Your part holds the right-hand boom of a carrying exoskeleton on its upright. The datum is the upright's axis at the height of the boom's seat; x is forward, z up.

- **Upright:** a 15 mm square tube, with M5 bolts crossing it sideways at z −20 and −34.
- **Boom:** a flat tongue lies on z 0 and turns 15° each way about an M8 bolt at x −4, 24 mm outward. Its heel has a 10 mm radius. An M5 clamp screw stands 20 mm from the pivot, 15° outward of straight ahead.
- **Reel chassis:** a flat face at x −7.5, with an M4 bolt running fore and aft, 12 mm inward at z −65.
- **Above:** another part sits over the upright from z 1.

A shock brings up to 356 N down on the boom, 194 mm from the pivot: the reel's clutch slips at 6.5 N m, and the cord's smallest radius there is 18.25 mm. The cord can also pull 45° sideways, which twists the upright. Fifty a year, light, for indoor use.

With the boom straight ahead, 356 N acts 190 mm in front of the upright: 68 N m. Turned 30° out, it makes 58 N m forward and 43 N m sideways. The wall from the seat down to the M5 bolts must carry both. Its middle stands 13 mm outward of the upright's axis, so the sideways moment on it is 38 N m. At 11 × 18 mm, less the upper bolt's 5.3 mm hole, it would see about 110 + 150 = 260 MPa alone, against a yield near 240 MPa for 6061-T6. But the 3 mm lip is one piece with it. With half the lip's 15 mm width counted, the angle has second moments of 5960 mm⁴ fore and aft and 3170 mm⁴ sideways, and a product of 1230 mm⁴. About the angle's own centre the moments are 57 and 39 N m. Its worst corner, at the front outside, then sees 98 + 118 from bending and 2 from the direct load: 218 MPa, so it holds with 10% in hand.

I mill the block from solid, from four sides; at 50 a year that needs no casting pattern. A 12 mm shelf takes the threads for pivot and clamp. A 3 mm lip wraps the upright's front.

The sideways pull twists the upright, so a lug at the block's foot reaches round it to the chassis bolt. It is 13 mm high. There the lip thickens to 5 mm and joins the lug with a 5 mm fillet, because the twist passes through that neck. Under the shelf, the inner corners in front of the wall and behind it have 5.5 mm radii, which suits a stout cutter; the one along the wall's outer face is sharp, as the cutter's end leaves it. Powder coat finishes it.

CAD program (FreeCAD, mm):

```python
"""Right root block."""

import math
import FreeCAD as App
import Part
from FreeCAD import Vector

X, Y, Z = Vector(1, 0, 0), Vector(0, 1, 0), Vector(0, 0, 1)
CLEAR, CLOSE = {3: 3.4, 4: 4.5, 5: 5.5}, {4: 4.3, 5: 5.3, 6: 6.2, 8: 8.2}  # clearance holes, usual and close
POST_Y = 62
UPRIGHT = 15
FOOT_SLOT = UPRIGHT + 0.4
ROOT_FOOT, SHELF_Z, SHELF_THICK, ROOT_LIP = 662, 733, 12, 3
ROOT_WALL = 11  # carries the boom's bending and twist from the shelf to the bolts
ROOT_FILLET = 5.5
ROOT_BOLTS = (699, 713)
ROOT_LUG_BOLT = (50, 668)  # y and z; the bolt passes beside the upright
ROOT_LUG = (9, 13)  # width and height
ROOT_NECK, ROOT_RAMP, ROOT_NECK_R = 5, 15, 5  # the lip thickens toward the lug, which takes the cord's sideways pull to the chassis
PIVOT_X, PIVOT_Y, CLAMP_R, SHELF_R = -4, 86, 20, 29
BOOM_SPLAY = 15
TONGUE_HEEL = 10


def block(x0, x1, y0, y1, z0, z1):
    return Part.makeBox(abs(x1 - x0), abs(y1 - y0), abs(z1 - z0), Vector(min(x0, x1), min(y0, y1), min(z0, z1)))


def boss(at, way, d, length):
    return Part.makeCylinder(d / 2, length, at, way)


def through(at, way, d, reach=60):
    return boss(at - way * reach, way, d, 2 * reach)


def polar(r, degrees, centre=(0, 0)):
    return centre[0] + r * math.cos(math.radians(degrees)), centre[1] + r * math.sin(math.radians(degrees))


def corner(x, y):
    return [(x, y)]


def arc(centre, r, start, end):
    return [polar(r, a, centre) for a in (start, (start + end) / 2, end)]


def outline(place, *runs):
    """Makes a face from corners and arcs, joined by straight lines. place turns a flat point into a Vector."""
    runs = [[place(*p) for p in run] for run in runs]
    edges = []
    for run, following in zip(runs, runs[1:] + runs[:1]):
        if len(run) == 3:
            edges.append(Part.Arc(*run).toShape())
        if run[-1].distanceToPoint(following[0]) > 1e-6:
            edges.append(Part.LineSegment(run[-1], following[0]).toShape())
    return Part.Face(Part.Wire(edges))


def make_right_root_block():
    """The origin is on the upright's axis, level with the shelf. A lug at its foot reaches round the upright, and is bolted to the chassis."""
    half, pivot, low = UPRIGHT / 2, (PIVOT_X, POST_Y - PIVOT_Y), ROOT_FOOT - SHELF_Z
    clamp, lug_side, lug_top = polar(CLAMP_R, -BOOM_SPLAY, pivot), half + ROOT_LUG[0], low + ROOT_LUG[1]
    heel_r, clamp_r, heel_fillet = TONGUE_HEEL + 1, SHELF_R - CLAMP_R, 3

    # fillet between the shelf's straight side and the round heel
    fillet_x = -half - heel_fillet
    fillet_y = pivot[1] + math.sqrt((heel_r + heel_fillet) ** 2 - (fillet_x - pivot[0]) ** 2)
    heel_angle = math.degrees(math.atan2(fillet_y - pivot[1], fillet_x - pivot[0]))

    # common tangent of the heel and the clamp end
    tangent = -BOOM_SPLAY - math.degrees(math.acos((heel_r - clamp_r) / CLAMP_R))

    # the slanted side starts at 30 degrees on the clamp end and leaves the circle a little further on
    slant = polar(clamp_r, 30, clamp)
    normal = math.degrees(math.atan2(-half - slant[1], half + ROOT_LIP - slant[0])) - 90
    leave = 2 * normal - 30

    shelf = outline(
        lambda x, y: Vector(x, y, 0),
        corner(-half, -half),
        arc((fillet_x, fillet_y), heel_fillet, 0, heel_angle - 180),
        arc(pivot, heel_r, heel_angle, tangent + 360),
        arc(clamp, clamp_r, tangent, leave),
        corner(half + ROOT_LIP, -half),
    )
    root = shelf.extrude(Z * (-SHELF_THICK - ROOT_FILLET))

    fillet_z = -SHELF_THICK - ROOT_FILLET
    side = outline(
        lambda x, z: Vector(x, -half, z),
        corner(-30, 0),
        corner(-30, -SHELF_THICK),
        arc((-half - ROOT_FILLET, fillet_z), ROOT_FILLET, 90, 0),
        corner(-half, low),
        corner(half + ROOT_LIP, low),
        arc((half + ROOT_LIP + ROOT_FILLET, fillet_z), ROOT_FILLET, 180, 90),
        corner(30, -SHELF_THICK),
        corner(30, 0),
    )
    root = root.common(side.extrude(Y * -40)).removeSplitter()
    root = root.cut(block(-30, 30, -half - ROOT_WALL, -50, low, -SHELF_THICK))

    for part in (
        block(-half, half + ROOT_LIP, -half - ROOT_WALL, -half, low, 0),
        block(half, half + ROOT_LIP, -half, half, low, 0),
        block(-half, half + ROOT_LIP, -half, lug_side, low, lug_top),
    ):
        root = root.fuse(part).removeSplitter()
    root = root.cut(block(-half, half, -half, FOOT_SLOT - half, low, lug_top))

    neck = outline(
        lambda y, z: Vector(half, y, z),
        corner(-half - ROOT_WALL, low),
        corner(lug_side, low),
        corner(lug_side, lug_top),
        arc((half + ROOT_NECK_R, lug_top + ROOT_NECK_R), ROOT_NECK_R, 270, 180),
        corner(half, lug_top + ROOT_RAMP),
        corner(-half - ROOT_WALL, lug_top + ROOT_RAMP),
    )
    root = root.fuse(neck.extrude(X * ROOT_NECK)).removeSplitter()
    ramp = outline(
        lambda x, z: Vector(x, -half - ROOT_WALL, z),
        corner(half + ROOT_NECK, lug_top),
        corner(half + ROOT_NECK, lug_top + ROOT_RAMP),
        corner(half + ROOT_LIP, lug_top + ROOT_RAMP),
    )
    root = root.cut(ramp.extrude(Y * (2 * (half + ROOT_WALL))))

    holes = [
        boss(Vector(*pivot, 0), -Z, 8, SHELF_THICK),
        boss(Vector(*clamp, 0), -Z, 5, SHELF_THICK),
    ]
    for z in ROOT_BOLTS:
        holes.append(through(Vector(0, 0, z - SHELF_Z), Y, CLOSE[5]))
    holes.append(through(Vector(0, POST_Y - ROOT_LUG_BOLT[0], ROOT_LUG_BOLT[1] - SHELF_Z), X, CLEAR[4]))
    for hole in holes:
        root = root.cut(hole)
    return root.removeSplitter()


result = make_right_root_block()
Part.show(result)
```
